This is the right-hand side beam between the front and rear bulkheads of a 70 kg spraying drone. We need 300 a year.

Measure x aft from the front bulkhead's shoulder and z up from the beam's underside. The shoulders are 307 mm apart. From each, a spigot of 15.7 x 45.7 mm reaches 32 mm into the beam and is bonded there, with M5 screws from above and below, 8 and 24 mm from the shoulder. Outside, there is room for 22 x 52 mm.

M4 screws cross the beam at (x, z) = (61.8, 43.9), (65.9, 18.2), (264.5, 42.0) and (267.8, 16.2). Each runs in a 7 mm sleeve, 18 mm long, which enters from outboard and lands on the inboard wall. Cable grommets need 25 mm holes in the inboard wall at x = 47 and 237, z = 31.5.

Full thrust and a gust bend it in the upright plane with 244 N m. Spray wets it.

The beam must slip over spigots, carry cables inside and resist upright bending, which suits a closed box section standing on edge. I take 20 x 50 x 2 mm in 6061-T6. Its inside of 16 x 46 mm leaves 0.15 mm round each spigot for adhesive. The section modulus is 3,140 mm³, so 244 N m gives 78 MPa, about a third of yield. The holes raise that: at the upper crossing screw at x = 61.8 the modulus falls to 2,590 mm³ and the stress is 94 MPa, and at the cable holes it is 88 MPa. Both stay under two fifths of the 240 MPa yield.

It is stock section, sawn to 307 mm, drilled, and then anodised against the spray. The spigot screws get 5.5 mm holes. The crossing screws get 4.5 mm through both walls, opened to 7.1 mm in the outboard wall so that the sleeve can enter and keep the screw from crushing the box. The 25 mm cable holes are in the inboard wall only. The front one starts 2.5 mm behind the spigot's end, so the leads have a free way in.

A 5 mm hole through the middle of the bottom wall at x = 153 drains the beam. Its ends are bonded shut, and without that hole spray that enters by the cable holes could stand 17 mm deep inside. The stress at the drain is 87 MPa, no more than at the cable holes.

The model, in CadQuery:

```python
"""Right rail, in the airframe's place: the front shoulder is at x = -142, the beam's underside at z = 434, and +y is outboard.
The crossing screws hold clips for the folded rotor arms, so their places are worked out from the arms' hinges."""

import math
import cadquery as cq

FRONT, REAR = -1, 1
FRAME_LOW = 434
RAIL_W, RAIL_H, RAIL_WALL = 20, 50, 2
RAIL_OUT = 178
RAIL_IN, RAIL_Y = RAIL_OUT - RAIL_W, RAIL_OUT - RAIL_W / 2
RAIL_TOP, RAIL_Z = FRAME_LOW + RAIL_H, FRAME_LOW + RAIL_H / 2
RAIL_END = {FRONT: -142, REAR: 165}
SPIGOT_SCREWS = (8, 24)
RAIL_CABLE_X, RAIL_CABLE_Z, RAIL_CABLE_D = (-95, 95), 465.5, 25
DRAIN_X, DRAIN_D = 11, 5  # in the bottom wall, as the bonded spigots shut both ends
MID_X = 124
MID_H = 40
MID_Z = RAIL_TOP - MID_H / 2
ROOT_X, ROOT_Y, ROOT_Z = {FRONT: -186, REAR: 209}, 172, 466
SWEEP = {FRONT: 37, REAR: 38.5}
DIHEDRAL = {FRONT: 2.6, REAR: 0.7}
HINGE_ROLL = {FRONT: 11, REAR: -11}  # the front arms fold over the rear ones
PIVOT_Y = 32
CLIP_X = {FRONT: MID_X, REAR: -78}  # on the rail, for the arm of that end
CLIP_OUT = 45
CLIP_RISE = 50
CLIP_PITCH = 26
SLEEVE_D = 7
CLEAR = {3: 3.4, 4: 4.5, 5: 5.5, 6: 6.6, 8: 8.5}


def sin(angle):
    return math.sin(math.radians(angle))


def cos(angle):
    return math.cos(math.radians(angle))


def pod_axes(end):
    """Along the arm, level across it toward the fold, and up."""
    along = cq.Vector(end * sin(SWEEP[end]) * cos(DIHEDRAL[end]), cos(SWEEP[end]) * cos(DIHEDRAL[end]), sin(DIHEDRAL[end]))
    across = cq.Vector(-end * cos(SWEEP[end]), sin(SWEEP[end]), 0)
    return along, across, along.cross(across) * end


def folded(end, angle):
    """The root and direction of the arm's head, folded by that angle."""
    along, across, up = pod_axes(end)
    fold = across * cos(HINGE_ROLL[end]) + up * sin(HINGE_ROLL[end])
    root = cq.Vector(ROOT_X[end], ROOT_Y, ROOT_Z)
    origin = root + along * (PIVOT_Y * sin(angle)) + fold * (PIVOT_Y * (1 - cos(angle)))
    return origin, along * cos(angle) + fold * sin(angle)


def clip_seat(end, angle):
    """Where the folded right arm passes its clip, and its direction."""
    origin, way = folded(end, angle)
    return origin + way * (cq.Vector(CLIP_X[end], origin.y, MID_Z) - origin).dot(way), way


FOLD = {end: min((a / 20 for a in range(2500, 2600)), key=lambda a: abs(clip_seat(end, a)[0].y - RAIL_OUT - CLIP_OUT)) for end in (FRONT, REAR)}


def clip_screws(end):
    """The x and z of a clip's screws on the rail's outer face."""
    seat, way = clip_seat(end, FOLD[end])
    toward = cq.Vector(-way.z, 0, way.x).normalized()
    places = [seat + toward * (x - CLIP_RISE) for x in (-CLIP_PITCH / 2, CLIP_PITCH / 2)]
    return [(p.x, p.z) for p in places]


spigots = [(RAIL_END[end] - end * x, 0) for end in (FRONT, REAR) for x in SPIGOT_SCREWS]
clips = [p for end in (FRONT, REAR) for p in clip_screws(end)]

bottom = cq.Workplane("XY", origin=(0, RAIL_Y, FRAME_LOW))
outer = cq.Workplane("XZ", origin=(0, RAIL_OUT, 0))
inner = cq.Workplane("XZ", origin=(0, RAIL_IN, 0))

result = (
    cq.Workplane("YZ", origin=(RAIL_END[FRONT], RAIL_Y, RAIL_Z))
    .rect(RAIL_W, RAIL_H)
    .rect(RAIL_W - 2 * RAIL_WALL, RAIL_H - 2 * RAIL_WALL)
    .extrude(RAIL_END[REAR] - RAIL_END[FRONT])
    .cut(bottom.pushPoints(spigots).circle(CLEAR[5] / 2).extrude(RAIL_H))
    .cut(outer.pushPoints(clips).circle(CLEAR[4] / 2).extrude(RAIL_W))
    .cut(outer.pushPoints(clips).circle((SLEEVE_D + 0.1) / 2).extrude(RAIL_WALL))
    .cut(inner.pushPoints([(x, RAIL_CABLE_Z) for x in RAIL_CABLE_X]).circle(RAIL_CABLE_D / 2).extrude(-RAIL_WALL))
    .cut(bottom.pushPoints([(DRAIN_X, 0)]).circle(DRAIN_D / 2).extrude(RAIL_WALL))
)
```
